- Holds two facing electromagnets with a swinging disc magnet between them. It slides on from behind.
- Datum, mm: where the mirror's two axes cross, 4.8 behind the middle of its face; x right, y back, z up.
- Magnet ring: 7.8 in diameter, 2.3 thick along x, at (0, 18.5, 13.6). It swings 1 mm in its plane and 0.2 sideways; its arm comes from the front and below.
- Poles: x ±2.6, centred on y 18.5, z 14, within 0.05 along z.
- Cores: 10 (z) by 3, 17 long. Coil: 8.9 (z) by 8.4, 3.25 higher. Shield: 10.4 by 9.7, to x ±21.1.
- Wall: y 12.7 to 18.2, with a window x ±22.7, z 4.9 to 23.1, its corners 1.6 in radius. M2 threads at (±17, 26.1); a 2.5 dowel at (0, 25.9), 2.5 proud.
- Two leads, up to 0.5 thick, cross behind at z 10.5 and 7.5.
- Room: x ±24, z from 4.8, y up to 27.
- Launch: 8 N. 4 K.
- 4 a year.

Both cores belong in one piece, because their side pulls cancel only if the magnet runs midway between them. The block is milled from aluminium 6061-T6, which is not magnetic.

A slot 5.2 mm wide, open in front and below, lets the block slide over the ring. It leaves (5.2 − 2.3)/2 = 1.45 mm on each side, against 0.2 mm of sideways swing. A 1.5 mm bridge behind and a 3 mm roof tie the two sides together.

Coil pockets of 16 by 10 mm are cut from each end, up to 2 mm lids beside the slot. The windows in the lids are 10.1 mm long and hold each core within 0.05 mm along z.

Sharp edges along y would clear the round corners of the wall's window by only 1.6 − √(0.5² + 1.5²) = 0.02 mm, and might jam there. So the block's four edges have a 0.3 mm chamfer through the depth of the wall, which leaves 1.6 − √(0.2² + 1.5²) = 0.09 mm.

A foot 2.5 mm thick rests on the wall. The dowel centres the slot, and two countersunk M2 screws hold it. Two grooves, 2 mm wide and 0.7 mm deep, take the crossing leads.

The part in FreeCAD (millimetres):

```python
"""Chop motor block, placed from the point where the mirror's axes cross: two coil pockets face each other across the magnet's gap"""

import FreeCAD as App
import Part
from FreeCAD import Vector

THREAD = {2: (0.4, 1.6, 2.2), 2.18: (0.454, 1.8, 2.4), 2.5: (0.45, 2.05, 2.7), 3: (0.5, 2.5, 3.2), 4: (0.7, 3.3, 4.5)}
LEAD_IN = 0.3
M2_COUNTERSINK = 4.5
BULKHEAD = (25.5, 31)
AXIS_Y = 12.8
BOND = 0.05  # glue line
CHOP_MAGNET_T = 1.5
CHOP_MAGNET_Y = 18.5
CHOP_MAGNET_Z = 13.6
WALL_Y, WALL_BACK = BULKHEAD[0] - AXIS_Y, BULKHEAD[1] - AXIS_Y
CORE_W = 10
SHEET_T = 0.5
SHEETS = 6
STACK = SHEETS * SHEET_T
LID_T = 2
COIL_POCKET = (16, 10)
COIL_POCKET_R = 2.6
POTTING = 0.15  # epoxy beside the stacked cores and round the formed shields; the poles are bonded flush with the lid
POLE_WINDOW = (CORE_W + 2 * BOND, STACK + 2 * POTTING)  # its ends place a core's ground edges within 0.05 along the magnet's stroke
WINDOW_RELIEF = 2.2  # the cutter runs out sideways at each end of the window, which leaves room for the core's square corners
CHOP_GAP = 1.85  # from magnet to pole; wide, so that the magnet's sideways pull on the cores stays well under what springs it back to the middle
CHOP_POLE_X = CHOP_MAGNET_T / 2 + CHOP_GAP
CHOP_CORE_Z = CHOP_MAGNET_Z + 0.4  # the magnet rests a little toward the bare leg, which evens the torque at both ends of the throw
CHOP_BLOCK_X, CHOP_BLOCK_Z, BRIDGE_Y, BRIDGE_CHAMFER = 21.6, (5, 23), (23.5, 25), 2.8
CHOP_FOOT_Z, CHOP_FOOT_T, CHOP_SCREW, CHOP_DOWEL_Z = 29, 2.5, (17, 26.1), 25.9
GAP_ROOF = 3
GROOVE_Z, GROOVE_W, GROOVE_DEPTH = (10.5, 7.5), 2, 0.7  # the two crossing leads are potted in two grooves across the block's back
X, Y = Vector(1, 0, 0), Vector(0, 1, 0)


def span(x, y, z):
    """A box over the ranges x, y and z."""
    return Part.makeBox(x[1] - x[0], y[1] - y[0], z[1] - z[0], Vector(x[0], y[0], z[0]))


def edges_along(shape, axis):
    """The straight edges of a box that are parallel to axis."""
    return [e for e in shape.Edges if abs(e.tangentAt(e.FirstParameter).dot(axis)) > 0.99]


def bore(mouths, into, d, depth, lead_in=0.0):
    """Flat-ended holes from these points along the direction into."""
    holes = []
    for m in mouths:
        holes.append(Part.makeCylinder(d / 2, depth, m, into))
        if lead_in:
            holes.append(Part.makeCone(d / 2 + lead_in, d / 2, lead_in, m, into))
    return holes


CHOP_SCREWS = [(-CHOP_SCREW[0], CHOP_SCREW[1]), CHOP_SCREW]
MOUNT_DOWEL_D = 2.5
FIT = 0.02


def coil_pocket(poles, depth, ahead=0.0):
    """Room for one core with its coil and shield, behind a lid with a window that runs on ahead of the poles; poles is the middle of the core's pole face, and the core runs along +x."""
    pocket = span(
        (poles.x + LID_T, poles.x + depth),
        (poles.y - COIL_POCKET[1] / 2, poles.y + COIL_POCKET[1] / 2),
        (poles.z - COIL_POCKET[0] / 2, poles.z + COIL_POCKET[0] / 2),
    )
    pocket = pocket.makeFillet(COIL_POCKET_R, edges_along(pocket, X))

    def at(y, z):
        return poles + Vector(-ahead, y, z)

    y, z = POLE_WINDOW[1] / 2, POLE_WINDOW[0] / 2
    r = WINDOW_RELIEF / 2
    outline = [
        Part.LineSegment(at(-y, z), at(y, z)),
        Part.Arc(at(y, z), at(y + r, z - r), at(y, z - 2 * r)),
        Part.LineSegment(at(y, z - 2 * r), at(y, 2 * r - z)),
        Part.Arc(at(y, 2 * r - z), at(y + r, r - z), at(y, -z)),
        Part.LineSegment(at(y, -z), at(-y, -z)),
        Part.Arc(at(-y, -z), at(-y - r, r - z), at(-y, 2 * r - z)),
        Part.LineSegment(at(-y, 2 * r - z), at(-y, z - 2 * r)),
        Part.Arc(at(-y, z - 2 * r), at(-y - r, z - r), at(-y, z)),
    ]
    window = Part.Face(Part.Wire([c.toShape() for c in outline])).extrude(X * (ahead + LID_T))
    return [pocket, window]


bottom, top = CHOP_BLOCK_Z
profile = [
    (WALL_Y + LEAD_IN, bottom),
    (BRIDGE_Y[1], bottom),
    (BRIDGE_Y[1], top - BRIDGE_CHAMFER),
    (BRIDGE_Y[1] - BRIDGE_CHAMFER, top),
    (WALL_Y + LEAD_IN, top),
    (WALL_Y, top - LEAD_IN),
    (WALL_Y, bottom + LEAD_IN),
]
points = [Vector(-CHOP_BLOCK_X, y, z) for y, z in profile]
block = Part.Face(Part.makePolygon(points + points[:1])).extrude(X * (2 * CHOP_BLOCK_X))

# chamfers through the depth of the wall, which clear the round corners of its window
for x in (-CHOP_BLOCK_X, CHOP_BLOCK_X):
    for z in CHOP_BLOCK_Z:
        points = [Vector(x + i * LEAD_IN, WALL_Y, z + j * LEAD_IN) for i, j in ((1, 0), (0, 1), (-1, 0), (0, -1), (1, 0))]
        block = block.cut(Part.Face(Part.makePolygon(points)).extrude(Y * (WALL_BACK - WALL_Y)))

foot = span((-CHOP_BLOCK_X, CHOP_BLOCK_X), (WALL_BACK, WALL_BACK + CHOP_FOOT_T), (top, CHOP_FOOT_Z))
foot = foot.makeFillet(2.5, [e for e in edges_along(foot, Y) if e.CenterOfMass.z > CHOP_FOOT_Z - 0.01])
block = block.fuse(foot).removeSplitter()

gap = span((-CHOP_POLE_X, CHOP_POLE_X), (WALL_Y, BRIDGE_Y[0]), (0, top - GAP_ROOF))
block = block.cut(gap.makeFillet(2.1, edges_along(gap, Y)))

for tool in coil_pocket(Vector(CHOP_POLE_X, CHOP_MAGNET_Y, CHOP_CORE_Z), CHOP_BLOCK_X - CHOP_POLE_X, CHOP_POLE_X):
    block = block.cut(tool)
    block = block.cut(tool.mirror(Vector(0, 0, 0), X))

screw_d = THREAD[2][2]
mouths = [Vector(x, WALL_BACK + CHOP_FOOT_T, z) for x, z in CHOP_SCREWS]
holes = bore(mouths, -Y, screw_d, CHOP_FOOT_T, (M2_COUNTERSINK - screw_d) / 2)
# a dowel centres the gap on the magnet's ring
holes += bore([Vector(0, WALL_BACK, CHOP_DOWEL_Z)], Y, MOUNT_DOWEL_D + FIT, CHOP_FOOT_T, LEAD_IN)
for hole in holes:
    block = block.cut(hole)

for z in GROOVE_Z:
    block = block.cut(span((-CHOP_BLOCK_X, CHOP_BLOCK_X), (BRIDGE_Y[1] - GROOVE_DEPTH, BRIDGE_Y[1]), (z - GROOVE_W / 2, z + GROOVE_W / 2)))

result = block.removeSplitter()
Part.show(result)
```
